Eight screws hold a cart's plastic roof, and at each of them a soft ring lies above and below it as a seal. That makes 640 rings a year.

- The roof is 5 mm thick, with a 20 mm hole at each screw. It is crowned, so at the screws it slopes sideways by 2.2° against the washers and the rail.
- A steel sleeve, 12 mm outside and 13 long, stands in the hole and takes the clamping force between a washer 35 mm across below and, above, a second washer or a flat rail 40 mm wide. One ring fills the space on each side of the roof.
- The roof creeps up to 4 mm in any direction as it warms and cools. It has to slide, and the hole must stay sealed.
- Sun, rain and frost for years, on a white roof.

The sleeve is 13 mm long and the roof takes 5, so each ring has 4 mm of space on average. I make it 4.8 thick. Tightening the screw squeezes it by 17% on average, enough to seal and not so much that it grips the roof fast, because the sleeve takes the clamping force.

The roof's slope makes the squeeze uneven. At 14 mm from the screw, 2.2° comes to 0.5 mm, so the space runs from 3.5 to 4.5 mm and the squeeze from 28% to 5%. On top of the roof the tight side faces the crown, where the water comes from. The slack side has only 0.3 mm in hand, so 4.8 is the least thickness the sheet may have.

The outside is 35 mm, the same as the washers. When the roof has crept 4 mm, the far edge of its hole lies 14 mm from the screw, and 3.5 mm of rubber still covers it. The 12 mm hole fits the sleeve, so the ring stays centred while the roof moves.

EPDM stands sun and frost, and comes in white. A flat ring needs no mould: it is cut from sheet by laser.

The part in CadQuery (millimetres):

```python
"""Roof pad."""

import cadquery as cq

PAD_D = 35
PAD_FREE = 4.8
ROOF_SLEEVE_D = 12


def make_roof_pad():
    return cq.Workplane("XY").circle(PAD_D / 2).circle(ROOF_SLEEVE_D / 2).extrude(PAD_FREE)


result = make_roof_pad()
```
